One holder is needed at each end of a belt-driven roller brush, 8,000 a year. Distances run outward from the bearing's inner face.

- Holds a 608 bearing, 8 × 22 × 7 mm, true to the brush axis.
- Passes through a 27.1 mm hole and seats on a face at 4.9 mm. At the driven end that face is a 1.9 mm steel plate on the housing's 3 mm wall; at the other end it is the bare wall.
- Two M4 screws, 40 mm apart across the axis, with nuts outside.
- A felt ring, 26 mm outside and 15.4 mm inside, is glued on the inner face.
- The belt pulley's 16 mm hub starts at 7.5 mm and turns.
- Belt pull: 0.6 N m peak at 19.1 mm radius, 31 N, doubled for pretension.
- Dust and grit all round.

One shape can serve both ends if the distance from bearing to seat is the same. So the spigot is 4.9 mm long: it fills wall and plate at the driven end, and reaches 1.9 mm into the housing at the other.

Glass-filled nylon carries 60 N easily, but as moulded it does not hold a bearing fit. The seat is therefore moulded 0.6 mm under size and milled to 21.92 mm, which grips the bearing's outer ring by 0.08 mm.

- The spigot is 26.7 mm across, so it centres in the 27.1 mm hole, and its face is wide enough for the felt ring.
- The flange is a rounded diamond, 52 mm wide and 3.6 mm thick, with material only round the bore and the two screws.
- Behind the bearing the bore narrows to 18.5 mm. That leaves a shoulder for the outer ring and clears the turning 16 mm pulley hub.

The model, in CadQuery:

```python
"""Bearing holder. z = 0 is the bearing's inner face. With stock: as moulded."""

import cadquery as cq

WALL = 3
SHEET = 1.9
CLEAR = {2: 2.4, 3: 3.4, 4: 4.5, 5: 5.5, 6: 6.6, 10: 11}  # ISO 273 clearance holes
BRUSH_BEARING, HOLDER_SEAT = (8, 22, 7), 21.92  # 608, and its seat in plastic
HOLDER_PITCH = 40

stock = 0

width = BRUSH_BEARING[2]

outline = (
    cq.Sketch()
    .polygon([(0, -18.5), (26, -6), (26, 6), (0, 18.5), (-26, 6), (-26, -6), (0, -18.5)])
    .vertices("<Y or >Y")
    .fillet(16)
    .reset()
    .vertices("<X or >X")
    .fillet(5)
    .reset()
)

boss = cq.Workplane("XY").circle(26.7 / 2).extrude(WALL + SHEET, taper=-0.6)
pad = cq.Workplane("XY", origin=(0, 0, WALL + SHEET)).placeSketch(outline).extrude(3.6, taper=2)

seat = cq.Workplane("XY").circle(HOLDER_SEAT / 2 - stock).extrude(width)
opening = cq.Workplane("XY", origin=(0, 0, width)).circle(18.5 / 2).extrude(2)
holes = (
    cq.Workplane("XY")
    .pushPoints([(HOLDER_PITCH / 2, 0), (-HOLDER_PITCH / 2, 0)])
    .circle(CLEAR[4] / 2)
    .extrude(10)
)

holder = boss.union(pad).cut(seat).cut(opening).cut(holes)

result = holder
```
